This cam springs a thin gear cup oval, twice per turn, through a bought flexible bearing. Heights are from its driven face, in mm.
- Bearing 35.56 x 49.06 x 7.2, inner race 1.6 thick, at 3 to 10.2, held both ways. The cup must rise 0.32 over the balls at two ends on X; the bearing keeps up to 0.015 of play.
- Drive: two lugs on Y, 5.98 wide, 2.7 high, 13 to 17 from the axis, entering from below.
- Shaft stub Ø12, ending at 11, with a washer Ø18 x 1 and a circlip whose lower face is at 8.2. The cam floats 0.2 endwise and must float 0.2 sideways.
- Screw heads begin at 22.
- The oval sets the gear's backlash: profile within 0.008.
- Up to 3,500 rpm; 1,500 a year, too few for a special grinder.

The bearing's seat is an oval of 36.22 x 34.92, a rise of 0.325 at each end, slightly over 0.32 because the bearing keeps some play. The blank is 42CrMo4, tempered to 38 to 42 HRC and turned. The oval is then fine-milled and every piece gauged to ±0.008, which needs no cam grinder.

A Ø38.5 rim stops the bearing at 3, with an undercut beside it so that the cutter runs clear. A circlip in a Ø32.3 groove holds the other side, with 2.6 mm of metal between the groove and the cam's end.

The 6 mm drive slot is 3 deep, so it stays in the rim and leaves the bearing's seat whole. It runs along Y, across the long axis.

The Ø12.4 bore floats 0.2 each way on the stub. A 7 mm web under the washer leaves 0.2 endwise, and a Ø22 pocket above it makes room for washer and circlip.

The model, in OpenSCAD:

```openscad
// Cam. The wave generator's oval, long axis on X; its bearing sits between the rim and a circlip. Origin: the driven face.

$fn = 192;
eps = 0.01;

EDGE = 0.3;
NOSE = 0.4;  // radius in turned corners
WAVE = 0.325;  // the cam's rise at each end of the oval; it lifts the cup 0.32 over the balls, and the cup flares, to 0.37 at its mouth and 0.26 at the teeth's rear
WAVE_CLIP = [32.3, 1.5, 3.8, 5.4];  // DIN 471 34
CLIP_PLAY = 0.1;
SLOT_W = 6;
SLOT_DEPTH = 3;
CAM_D = 35.57;
CAM_BORE = 12.4;
CAM_H = 14.4;
CAM_RIM_D = 38.5;
CAM_BLANK_D = 36.5;
CAM_NECK_D = 34;
CAM_UNDERCUT = 1;
CAM_LEAD = 1.1;
CAM_POCKET_D = 22;
CAM_WEB = 7;
WAVE_W = 7.2;
CAM_SEAT_END = SLOT_DEPTH + WAVE_W;

// The half axes of a circle that is sprung by the cam.
function oval(diameter) = [diameter / 2 + WAVE, diameter / 2 - WAVE];

function unit(v) = v / norm(v);

// Corners are [diameter, z], [diameter, z, chamfer] or [diameter, z, -radius]. Gives the [r, z] outline with the chamfers cut and the square corners rounded.
function chamfered(corners) =
    let (n = len(corners), spots = [for (c = corners) [c[0] / 2, c[1]]])
    [for (k = [0 : n - 1])
        let (
            here = spots[k],
            size = len(corners[k]) > 2 ? corners[k][2] : 0,
            back = unit(spots[(k + n - 1) % n] - here),
            ahead = unit(spots[(k + 1) % n] - here)
        )
        each size > 0 ? [here + back * size, here + ahead * size]
            : size < 0 ? [for (a = [0 : 7.5 : 90])
                here - size * (back * (1 - sin(a)) + ahead * (1 - cos(a)))]
            : [here]
    ];

// The sketch that a turned piece is revolved from.
module half_section(corners) {
    polygon(chamfered(corners));
}

seat = SLOT_DEPTH + CAM_UNDERCUT;
groove_end = CAM_SEAT_END + WAVE_CLIP[1] + CLIP_PLAY;

module cam() {
    difference() {
        rotate_extrude()
            half_section([
                [CAM_BORE, 0, EDGE],
                [CAM_RIM_D, 0, EDGE],
                [CAM_RIM_D, SLOT_DEPTH],
                [CAM_NECK_D, SLOT_DEPTH],
                [CAM_NECK_D, seat],
                [CAM_BLANK_D, seat],
                [CAM_BLANK_D, CAM_SEAT_END, CAM_LEAD],
                [WAVE_CLIP[0], CAM_SEAT_END],
                [WAVE_CLIP[0], groove_end],
                [CAM_NECK_D, groove_end],
                [CAM_NECK_D, CAM_H, EDGE],
                [CAM_POCKET_D, CAM_H, EDGE],
                [CAM_POCKET_D, CAM_WEB, -NOSE],
                [CAM_BORE, CAM_WEB, EDGE]
            ]);

        // oval seat
        translate([0, 0, seat - eps])
            linear_extrude(WAVE_W + eps)
                difference() {
                    circle(d = CAM_RIM_D);
                    scale(oval(CAM_D)) circle(r = 1);
                }

        // driving slot
        cube([SLOT_W, 2 * CAM_RIM_D, 2 * SLOT_DEPTH], center = true);
    }
}

cam();
```
